Water-wet stainless guide bars, 19 mm wide, run up and down a mast. This sliding pad steadies one of them and can be advanced as it wears. Four go into the one machine built each year.

Take the pad's flat back as datum. The bar's face is 14 mm in front of it, and the mast's tube at least 45 mm. Near the ends of the mast's travel, a vane welded to the bar's flank passes two of the four pads, 32 mm in front of the datum; the pad must clear it even when fully advanced. The pad may fill a seat 70 mm wide and 140 mm long. Two fixed sleeves, 11.9 mm in diameter and 23 mm either side of the centreline, enter 10 mm from behind. Each ends under a 16 mm washer and an M8 cap screw, which must retain the pad yet let it advance 1.5 mm. Start with 0.05 mm of clearance. The load is about 3 kN. Another pad locates the mast sideways, so this one must not. No grease may reach the tank.

HDPE slides on wet stainless steel without grease and does not swell in water. For four pads a mould is out of the question, so they are sawn from bar and milled.

The pad fills its seat at 70 × 140 mm and is 30 mm high. Fully advanced, it clears the vane by 32 − 30 − 1.5 = 0.5 mm, so it must not be made any higher. A groove takes the bar. Its floor is 13.95 mm from the back, which leaves the 0.05 mm asked for. The bar bears with 3,000 / (19 × 140) = 1.1 MPa, low enough for the plastic. The groove is 23 mm wide, 2 mm clear on each side of the bar, so it cannot compete with the pad that locates the mast.

Two 12 mm holes slide on the sleeves. Counterbores of 17 mm leave 8.5 mm of plastic under the washers, while the sleeves stand 10 mm into the pad. The difference is the 1.5 mm of advance. The screw heads end about 10 mm below the pad's face, well away from the mast.

The part in CadQuery (millimetres):

```python
"""Pressure pad."""

import cadquery as cq

SLEEVE = {8: (8.4, 12), 10: (10.5, 14)}  # bore and outside of the spacers that carry a screw's load through plastic
WASHER = {8: (8.4, 16, 1.6), 12: (13, 24, 2.5), 20: (21, 37, 3)}
GROUND = 0.5
GUIDE = dict(y=185, pocket=(165, 15))
PAD = dict(size=(70, 140), front=30, play=0.05, loose=2, sleeve=20, screws=46, backing=8, gap=2, give=1.5)
GUIDE_BAR = dict(width=20 - 2 * GROUND, face=176)  # bevelled to lie on the tube, and welded along both flanks

PAD_SEAT = GUIDE["y"] + GUIDE["pocket"][1]
PAD_FLOOR = PAD_SEAT - GUIDE_BAR["face"] - PAD["play"]
PAD_PACKING = PAD["gap"] + PAD["backing"]  # behind a front pad
side_play = PAD["loose"]
height = PAD["front"]
packing = PAD_PACKING

channel = (
    cq.Workplane("XY", origin=(0, 0, PAD_FLOOR - packing))
    .box(GUIDE_BAR["width"] + 2 * side_play, PAD["size"][1], height, centered=(True, True, False))
)

pad = (
    cq.Workplane("XY")
    .box(*PAD["size"], height, centered=(True, True, False))
    .faces(">Z")
    .workplane()
    .rarray(PAD["screws"], 1, 2, 1)
    .cboreHole(SLEEVE[8][1] + 0.0, WASHER[8][1] + 1, height + packing - PAD["sleeve"] + PAD["give"])
    .cut(channel)
)

result = pad
```
